A navigation lidar on top of a driverless truck must be set level after mounting, and this part carries it on three M6 adjusting screws, equally spaced on a 118 mm circle, that rise from a fixed plate below. The lidar weighs 0.83 kg, has a flat round base of 103 mm, and is held by one central 1/4-20 screw, 16 mm long, from below into a thread 9 mm deep. The truck shakes it as it crosses floor joints, fitters set it with spanners from the side, and 200 are needed a year.

Three screws and a round base ask for a round plate. It is 134 mm across, which leaves 8 mm from each screw's axis to the rim. The hexagon heads then stand just outside the lidar's base, where a spanner reaches them.

The thickness follows from the central screw. At 8 mm, half of its 16 mm passes through the plate and 8 goes into the lidar's 9 mm thread. With 6 mm it would strike the bottom before it clamped.

All four holes are 6.6 mm, since that suits both M6 and 1/4 inch, and it lets the plate tilt on its screws. One turn tips it by about 0.65 degrees. I use 6061-T6 aluminium, because the plate rides at the top of the truck and needs no paint. It is laser-cut, drilled and tumbled.

The model, in FreeCAD:

```python
"""Level plate."""

import math
import FreeCAD as App
import Part
from FreeCAD import Vector

CLEAR = {3: 3.4, 4: 4.5, 5: 5.5, 6: 6.6, 8: 9, 10: 11, 12: 13.5, 16: 17.5}


def ring(d, count, first=0):
    return [(d / 2 * math.cos(a), d / 2 * math.sin(a)) for a in (math.radians(first + k * 360 / count) for k in range(count))]


LEVEL_D = 134
LEVEL_T = 8
LEVEL_SCREWS = ring(118, 3)


plate = Part.makeCylinder(LEVEL_D / 2, LEVEL_T)
holes = [Part.makeCylinder(CLEAR[6] / 2, LEVEL_T, Vector(x, y, 0)) for x, y in [(0, 0), *LEVEL_SCREWS]]
plate = plate.cut(holes)

result = plate
Part.show(result)
```
